- Needed: 2,400 a year, six to a spraying drone, all alike.
- Job: hang the battery's floor under the frame. Four of the six also steady a side rail. The other two stand against the battery's front face and stop it.
- Datum: the floor's upper face, where the post stands.
- Floor: 2.28 mm sheet with a 4.5 mm hole on the post's axis.
- Frame: its underside is 115.94 mm above the datum, also 2.28 mm sheet with a 4.5 mm hole.
- Rail: 3.04 mm thick; its outer face touches the post's side. It has an M3 thread 54.2 mm above the datum, square to the post. Nothing may stick out of its inner face, where the battery slides past a 1 mm nylon liner that is glued on after the screws are in.
- Loads: 70 N of pull, from a 2 g landing and the foam that presses the battery down; 20 N sideways at the rail; 32 N forward on each of the two that stop the battery (6.45 kg at 1 g), spread over the post's height.
- Wet, with crop chemicals.

The loads are small, so threads and screw lengths set the sizes. The post is 7.94 mm 6061-T6 bar, faced to 115.94 mm, chamfered and anodised.

Each end has an M4 thread 10 mm deep. An M4 x 10 screw through the 2.28 mm sheet reaches 7.7 mm into it, and nearly 2 mm of wall remains round the thread.

A plain 3.4 mm hole crosses the post at the rail's height. Post and rail together measure 10.98 mm, so an M3 x 12 screw on a 1 mm washer ends flush with the rail's inner face. Such screws vary by 0.35 mm in length, so a long one can stand almost 0.4 mm proud: change it or file it flush before the liner goes on.

That hole is the weakest section. The 20 N side load bends it with about 580 N mm, on some 18 mm3: 32 MPa. The battery's 32 N bends the front two with at most 460 N mm: 26 MPa, even if the hole faces the battery. All six posts get the hole, though two have no rail, so they can't be mixed up.

The part in CadQuery (millimetres):

```python
"""Cradle post."""

import cadquery as cq

PITCH = {3: 0.5, 4: 0.7, 5: 0.8, 6: 1, 8: 1.25, 12: 1.5}
CLEAR = {3: 3.4, 4: 4.5, 5: 5.5}
SHEET = 2.28  # thin aluminium sheet

ARM_Z = 309
GAP, PLATE_T = 46, SHEET
LOW = ARM_Z - GAP / 2
UNDER = LOW - PLATE_T
POST_D = 7.94

FLOOR_Z = 165.5
FLOOR_TOP = FLOOR_Z + SHEET
RAIL_Z = 222
CRADLE_POST_L = UNDER - FLOOR_TOP


def end_holes(post, d=4, depth=10):
    """Cuts a tapped hole in each end. A blind thread has its tap drill below it."""
    for end in ("<Z", ">Z"):
        post = post.faces(end).workplane().hole(d, depth)
        post = post.faces(end).workplane().hole(d - PITCH[d], depth + 2.5 * PITCH[d])
    return post


length = CRADLE_POST_L

post = (
    cq.Workplane("XY")
    .circle(POST_D / 2)
    .extrude(length)
    .faces("<Z or >Z")
    .edges()
    .chamfer(0.3)
)
post = end_holes(post)

cross = (
    cq.Workplane("XZ", origin=(0, 0, RAIL_Z - FLOOR_TOP))
    .circle(CLEAR[3] / 2)
    .extrude(POST_D, both=True)
)

result = post.cut(cross)
```
